An optical module's housing needs a load-carrying upper half, 200,000 a year; x runs from the tip, z from the lower face. It fills the upper part of an 18.35 x 8.5 mm cage opening to x 52.5, with a stop face at 4.2 and latch shoulders at 33.8, and may rise to z 11.9 behind; its flat top sheds 2 W from board lands at x 16 to 24, 4.85 to 7.6 off centre. It meets a 1 mm board, 16.4 wide at the tip, 15.2 from x 10.6 and 12.4 from x 25.2 to 53 (underside z 2.25, notches 2.1 long at x 14, 7 off centre, 60 N rearward), a cable flange at x 66.75 (6 across flats, 1.15 thick, 90 N), a lower half at z 4.25 with side tongues at x 10.7 to 11.9 under z 1.9 and M2 screws at x 55.4, 6.8 off centre, and two 2.5 mm springs, 8.6 long from x 60.4, 5.8 off centre. The springs hold forward a steel release slider, which draws back 2 mm: its 0.4 mm arms run along both sides at z 1.6 to 7 and end in ears, set 0.6 inward from x 69.4; in front they dip 0.9 inward at x 33.6 to 38.2, where the cage's flaps latch, and narrow to z 3.25 to 5.25 for a ramp that lifts the flaps and a tip, again 0.9 inward, that reaches x 27; its bridge crosses the head at x 61 to 68.4, z 11 to 11.4, and has a catch, 1.3 wide, for each spring. The board carries a lens block, 9 wide at x 17 to 23.4, with its gate on the +y side at x 19.75, under a clip that reaches z 7.35. A 0.6 mm conductive gasket runs in the seam on each side, and the cable boot's soft collar, 8 x 6 and 1.3 thick, sits at x 69.25.

Stop, shoulders, board and anchor all load this half, so I make it one zinc die casting, nickel plated, with walls near 1 mm. Two posts, 2 x 0.7 mm, stand in the board's notches; at 30 N each they see about 23 MPa in shear. There is no width for screws beside the card, so two hooks reach down at the nose. Their toes rise 0.2 over 1.3 mm and draw the tongues of the lower half tight. The rear screws form threads in cored holes, 1.9 wide and 4.8 deep.

Two pedestals come down to 0.4 mm over the board's lands, which leaves room for thin thermal pads. The flange sits in a drafted slot, 1.5 wide at the seam. Each spring pocket is 2.9 wide and narrows to 1.8 at its front, so the spring can't escape before its catch arrives. The head is cored between the pockets and under its ridge to save mass.

The model, in FreeCAD:

```python
"""Top shell."""

import FreeCAD as App
import Part
from FreeCAD import Vector
import math

WIDTH, HEIGHT, HEAD_X = 18.35, 8.5, 52.5  # the head stands 48.2 or more from the stop face
STOP_X, RECESS_W, RECESS_D = 4.2, 16, 1.3  # recess for the cage's stop tab
SHOULDER_X = STOP_X + 29.6  # latch shoulders
CARD_T = 1
CARD_Z = 2.25
CARD_TOP, SIDE, SEAM = CARD_Z + CARD_T, WIDTH / 2, HEIGHT / 2
LENGTH, NOSE_X, ROOF_Z, LEAD_IN, EDGE_R = 71, 8.1, 6.3, 0.3, 0.3
STEP_X = 59.6
HOOK_X, HOOK_Y, HOOK_GAP = 11.6, 8.35, 0.3
SCREW_X = 55.4
SCREW_Y = 6.8
WALL, NOSE_WALL, DRAFT, CORE_DRAFT, CORNER_R, PLAY, GAP = 1, 1.4, 1, 2.5, 0.4, 0.1, 0.05
RIDGE_Z, RIDGE_CHAMFER, DECK_Z = 11.5, 1.5, 10.8  # top of the head
TOE_L, TOE_T, TONGUE_Z = 1.3, 0.9, 1.9  # the hooks' toes grip two tongues of the bottom shell
TOE_RISE = 0.2
PILOT_D = 1.9
PILOT_DEPTH = 4.8
SEAT_XS, SEAT_YS, LEDGE = (25.4, 53.2), (7.8, 6.4), 0.9  # the board's seat narrows past the latch
TRACK_ROOM = 0.4  # between the board's tracks and the nose wall
BOSS_Y = 3.9
POST_X = 14
POST_L = 2
POST_W = 0.7
SLOT_L, SLOT_Y = 1.5, 4.4  # slots whose draft pinches the boot's soft collar, and just clears the crimp flange
COLLAR_X = LENGTH - WALL - SLOT_L / 2
FLANGE_X = COLLAR_X - WALL - SLOT_L
SHIELD_L, PORT_D = 2, 2.4  # the port is a waveguide, cut off below 70 GHz
GASKET_D, GASKET_R, GASKET_X, GASKET_Y, GLAND_W, GLAND_D = 0.6, 0.6, 12.4, 4.9, 0.8, 0.45
SHIELD_X = FLANGE_X - SLOT_L / 2 - SHIELD_L
GLAND_XS = [GASKET_X, *[x - PLAY + GLAND_W / 2 for x in SEAT_XS], SHIELD_X + SHIELD_L / 2]
GLAND_YS = [*[y - PLAY + GLAND_W / 2 for y in SEAT_YS], GASKET_Y]
GASKET_PATH = [*[(x, y) for k, y in enumerate(GLAND_YS) for x in GLAND_XS[k:k + 2]], (GLAND_XS[-1], PORT_D / 2 + GASKET_D)]
STRIP, STROKE, SLIDE_PLAY = 0.4, 2, 0.2
GROOVE_Z, GUIDE_END = 1.4, 56  # lips above and below the arms, where the dies part, and the upper one's end
DIP, DIP_X, DIP_ANGLE = 0.9, 38.2, 25  # each arm dips to let a flap of the cage behind the shoulder
CREST_L, TIP_H, RAMP_ANGLE = 1, 2, 35  # its ramp lies in a notch of the shoulder and lifts the flap flush
TUCK_L = STROKE + 1  # its tip runs in a pocket between the shells, so that it can't splay
LEAD_OUT = 0.4  # the shoulder's edge is bevelled, so that a lifted flap rides off it
BRIDGE_X = 61
CATCH_X = 60.4
EAR_X = 69.4
EAR_IN = 0.6
SPRING_L = 8.6
SPRING_Y, POCKET_Z, POCKET_W = 5.8, 7.9, 2.9
CHUTE_X, CHUTE_W = 57.2, 1.8  # a pocket narrows to a chute for the catch, and its shoulders hold the spring till then
ARM_Y = SIDE - GAP - STRIP / 2
GROOVE_Y, DIP_Y = ARM_Y - STRIP / 2 - PLAY, ARM_Y - DIP
RAMP_X, RAMP_RUN = SHOULDER_X - SLIDE_PLAY, 1 / math.tan(math.radians(RAMP_ANGLE))
CREST_X, DIP_END = RAMP_X - DIP * RAMP_RUN, DIP_X + DIP / math.tan(math.radians(DIP_ANGLE))
TUCK_X = CREST_X - CREST_L - DIP * RAMP_RUN
TIP_X = TUCK_X - TUCK_L
BOOT_D = 5.6
NECK_D = 3.75
OPTIC_X = 21
LENS_W = 9
GATE_ROOM_L, GATE_ROOM_D = 3, 0.8  # the shell leaves room for the vestige of the lens block's gate
DIE_L = 1.8
ARRAY_L = 0.3
DIE_GAP = 0.2
DIE_X = -ARRAY_L / 2 - DIE_GAP - DIE_L / 2
PAD_X = 20
TOP_PAD_Y = 6.25
TOP_PAD_L = 8
TOP_PAD_W = 2.8
TOP_PAD_GAP = 0.4


def stepped(xs, ys):
    """Corners of an outline, symmetric about x, whose half width is ys[k] from xs[k] to xs[k + 1]."""
    half = [(x, y) for k, y in enumerate(ys) for x in xs[k:k + 2]]
    return [(x, -y) for x, y in half] + half[::-1]


def prism(corners, z0, z1, angle=0, r=0, floor=False):
    """An outline at z0, drawn out to z1 with draft; r rounds its corners and, in a pocket, its floor."""
    inset = abs(z1 - z0) * math.tan(math.radians(angle))
    near, far = [Vector(x, y, z0) for x, y in corners], []
    for (xa, ya), (xb, yb), (xc, yc) in zip(corners[-1:] + corners[:-1], corners, corners[1:] + corners[:1]):
        a, b = math.atan2(yb - ya, xb - xa), math.atan2(yc - yb, xc - xb)
        shift = inset / (1 + math.cos(b - a))
        far.append(Vector(xb - shift * (math.sin(a) + math.sin(b)), yb + shift * (math.cos(a) + math.cos(b)), z1))
    sides = [[near[k - 1], near[k], far[k], far[k - 1]] for k in range(len(corners))]
    faces = [Part.Face(Part.makePolygon(points + points[:1])) for points in (near, far, *sides)]
    body = Part.Solid(Part.Shell(faces))
    if r:
        sharp = (z0,) if floor else (z0, z1)
        body = body.makeFillet(r, [e for e in body.Edges if all(abs(e.CenterOfMass.z - z) > GAP for z in sharp)])
    return body


def carve(body, tool):
    """The main piece of a body that a tool has cut."""
    return max(body.cut(tool).Solids, key=lambda s: s.Volume)


def mirrored(shape):
    """The same shape on the other side of the module."""
    return shape.mirror(Vector(0, 0, 0), Vector(0, 1, 0))


def pair(x0, x1, y0, y1, *sizes):
    """A rectangular prism on each side."""
    one = prism([(x0, y0), (x1, y0), (x1, y1), (x0, y1)], *sizes)
    return Part.makeCompound([one, mirrored(one)])


def side_view(corners):
    """An outline in x and z, drawn across the module."""
    points = [Vector(x, -WIDTH, z) for x, z in corners]
    return Part.Face(Part.makePolygon(points + points[:1])).extrude(Vector(0, 2 * WIDTH, 0))


def strip(path, thickness, r, z0, z1):
    """A strip from z0 to z1 that is bent along path, a stair down from the left, with the inner radius r."""
    (x0, y0), *bends, (x1, y1) = path
    outer, inner = [[(x0, y0 + d), *[(x + d, y + d) for x, y in bends], (x1 + d, y1)]
                    for d in (thickness / 2, -thickness / 2)]
    body = prism(outer + inner[::-1], z0, z1)
    for corners, radius in ((outer[1:-1:2] + inner[2:-1:2], r + thickness), (outer[2:-1:2] + inner[1:-1:2], r)):
        body = body.makeFillet(radius, [
            e for e in body.Edges
            if any(math.dist((e.CenterOfMass.x, e.CenterOfMass.y), c) < GAP for c in corners)])
    return body


def seat(inset):
    """The steps of the board's seat, moved inward."""
    return [x - inset for x in SEAT_XS], [y - inset for y in SEAT_YS]


def waist(xs, ys):
    """A shell's outline between the lips: latch pockets, guide grooves and room for the slider's ears."""
    corners = stepped([*xs, SHOULDER_X, DIP_END + STROKE + EDGE_R, EAR_X - STRIP, LENGTH],
                      [*ys, GROOVE_Y - DIP, GROOVE_Y, GROOVE_Y - EAR_IN])
    for side in (-1, 1):
        k = corners.index((SHOULDER_X, side * SIDE))
        corners[k:k + 1] = [(SHOULDER_X, side * (SIDE - LEAD_OUT)), (SHOULDER_X - LEAD_OUT * RAMP_RUN, side * SIDE)][::side]
    return corners


def hollows(z0, z1):
    """What both shells leave free, from z0 to the floor at z1: room, anchor slots, notches for the arms' ends and cable passage."""
    xs, ys = seat(LEDGE)
    room = stepped([NOSE_X + NOSE_WALL, *xs, SHIELD_X], [*ys, BOSS_Y])
    slots = [stepped([x - SLOT_L / 2, x + SLOT_L / 2], [SLOT_Y]) for x in (FLANGE_X, COLLAR_X)]
    heights = SEAM - TIP_H / 2 - SLIDE_PLAY, SEAM + TIP_H / 2 + SLIDE_PLAY
    notches = [pair(TUCK_X - SLIDE_PLAY, DIP_X, GROOVE_Y - DIP, WIDTH, *heights),
               pair(TIP_X - STRIP, TUCK_X, GROOVE_Y - DIP, DIP_Y + STRIP / 2 + PLAY, *heights)]
    passage = [Part.makeCylinder(d / 2, end - start, Vector(start, 0, SEAM), Vector(1, 0, 0))
               for d, start, end in ((PORT_D, BRIDGE_X, FLANGE_X), (NECK_D + 2 * PLAY, FLANGE_X, COLLAR_X),
                                     (BOOT_D, COLLAR_X, LENGTH + 1))]
    return [prism(room, z0, z1, CORE_DRAFT, CORNER_R, floor=True),
            *[prism(slot, SEAM, z1, CORE_DRAFT, CORNER_R, floor=True) for slot in slots], *notches, *passage]


parting, neck_x, throat_z = HEIGHT - GROOVE_Z, HOOK_X - TOE_L, TONGUE_Z + HOOK_GAP
hook = [(NOSE_X - PLAY, ROOF_Z), (NOSE_X + PLAY, 0), (HOOK_X, 0), (HOOK_X, TOE_T), (neck_x, TOE_T + TOE_RISE), (neck_x, throat_z),
        (HOOK_X, throat_z), (HOOK_X + PLAY, SEAM)]
head = [(LENGTH + 1, DECK_Z), (STEP_X, DECK_Z), (STEP_X, RIDGE_Z), (HEAD_X + RIDGE_CHAMFER, RIDGE_Z),
        (HEAD_X, RIDGE_Z - RIDGE_CHAMFER), (HEAD_X, HEIGHT)]
roof = stepped([-1, GUIDE_END, EAR_X - STRIP, LENGTH], [SIDE, GROOVE_Y, GROOVE_Y - EAR_IN])
shell = prism(roof, parting, RIDGE_Z + 1, DRAFT).fuse(prism(waist([-1], [SIDE]), parting, -1, DRAFT))
shell = shell.common(
    side_view([(0, ROOF_Z), *hook, (LENGTH + 1, SEAM), *head, (LEAD_IN, HEIGHT), (0, HEIGHT - LEAD_IN)])
).removeSplitter()
shell = shell.makeFillet(EDGE_R, [
    e for e in shell.Edges if e.CenterOfMass.z > HEIGHT - PLAY and e.BoundBox.XLength > 2 * STOP_X])
shell = shell.makeFillet(CORNER_R, [
    e for e in shell.Edges if abs(e.CenterOfMass.x - neck_x) < GAP and e.BoundBox.YLength > HOOK_Y])  # the hooks' throats
# Passage for the card between the hooks
shell = shell.cut(prism(stepped([STOP_X, HOOK_X + 1], [HOOK_Y]), CARD_TOP + TRACK_ROOM, -1, -DRAFT))
# A skirt overlaps the seam and bears on the board; two posts take the plugging force
xs, ys = seat(PLAY)
shell = shell.fuse(prism(stepped([HOOK_X - PLAY, *xs], ys), SEAM, CARD_TOP, DRAFT, EDGE_R))
post_y = ys[0] - GAP
shell = shell.fuse(pair(POST_X - POST_L / 2, POST_X + POST_L / 2, post_y - POST_W, post_y, CARD_TOP, CARD_Z + PLAY, DRAFT, EDGE_R))
for hollow in hollows(CARD_TOP, HEIGHT - WALL):
    shell = carve(shell, hollow)
# Pedestals for the thermal pads
pad_x, pad_y, pad_z = PAD_X - TOP_PAD_L / 2, TOP_PAD_Y - TOP_PAD_W / 2, CARD_TOP + TOP_PAD_GAP
shell = shell.fuse(pair(pad_x, xs[0] - EDGE_R, pad_y, ys[0] - EDGE_R, pad_z, HEIGHT - WALL, -CORE_DRAFT, CORNER_R))
shell = shell.cut(pair(pad_x - CORNER_R, xs[0] + CORNER_R, pad_y, SIDE, pad_z, CARD_Z))
gate_room = stepped([-GATE_ROOM_L / 2, GATE_ROOM_L / 2], [GATE_ROOM_D])
shell = shell.cut(prism(gate_room, pad_z, HEIGHT - WALL, CORE_DRAFT, CORNER_R).translated(Vector(OPTIC_X + DIE_X, LENS_W / 2, 0)))
# Glands for the gaskets
gland = strip(GASKET_PATH, GLAND_W, GASKET_R - GLAND_W / 2, SEAM, SEAM + GLAND_D)
shell = shell.cut(gland).cut(mirrored(gland))
# Recess that ends in the stop face
shell = shell.cut(prism(stepped([-1, STOP_X], [RECESS_W / 2]), HEIGHT - RECESS_D, HEIGHT + 1, -DRAFT, CORNER_R))
# Spring pockets under the bridge; the head is cored between them and under its ridge
spring_end = CATCH_X + SPRING_L + GAP
pocket = prism(stepped([CHUTE_X, CATCH_X - 2 * PLAY, spring_end], [CHUTE_W / 2, POCKET_W / 2]),
               RIDGE_Z, POCKET_Z, DRAFT, SLIDE_PLAY, floor=True)
for y in (-SPRING_Y, SPRING_Y):
    shell = shell.cut(pocket.translated(Vector(0, y, 0)))
for outline, z0, z1 in ((stepped([BRIDGE_X + STROKE, spring_end], [BOSS_Y - WALL]), DECK_Z, HEIGHT),
                        (stepped([HEAD_X + RIDGE_CHAMFER, STEP_X - WALL], [BOSS_Y - CORNER_R]), SEAM, RIDGE_Z - WALL)):
    shell = carve(shell, prism(outline, z0, z1, CORE_DRAFT, CORNER_R, floor=True))
pilot_end_r = PILOT_D / 2 - PILOT_DEPTH * math.tan(math.radians(DRAFT / 2))
for y in (-SCREW_Y, SCREW_Y):
    shell = shell.cut(Part.makeCone(PILOT_D / 2, pilot_end_r, PILOT_DEPTH, Vector(SCREW_X, y, SEAM)))

result = shell.removeSplitter()
Part.show(result)
```
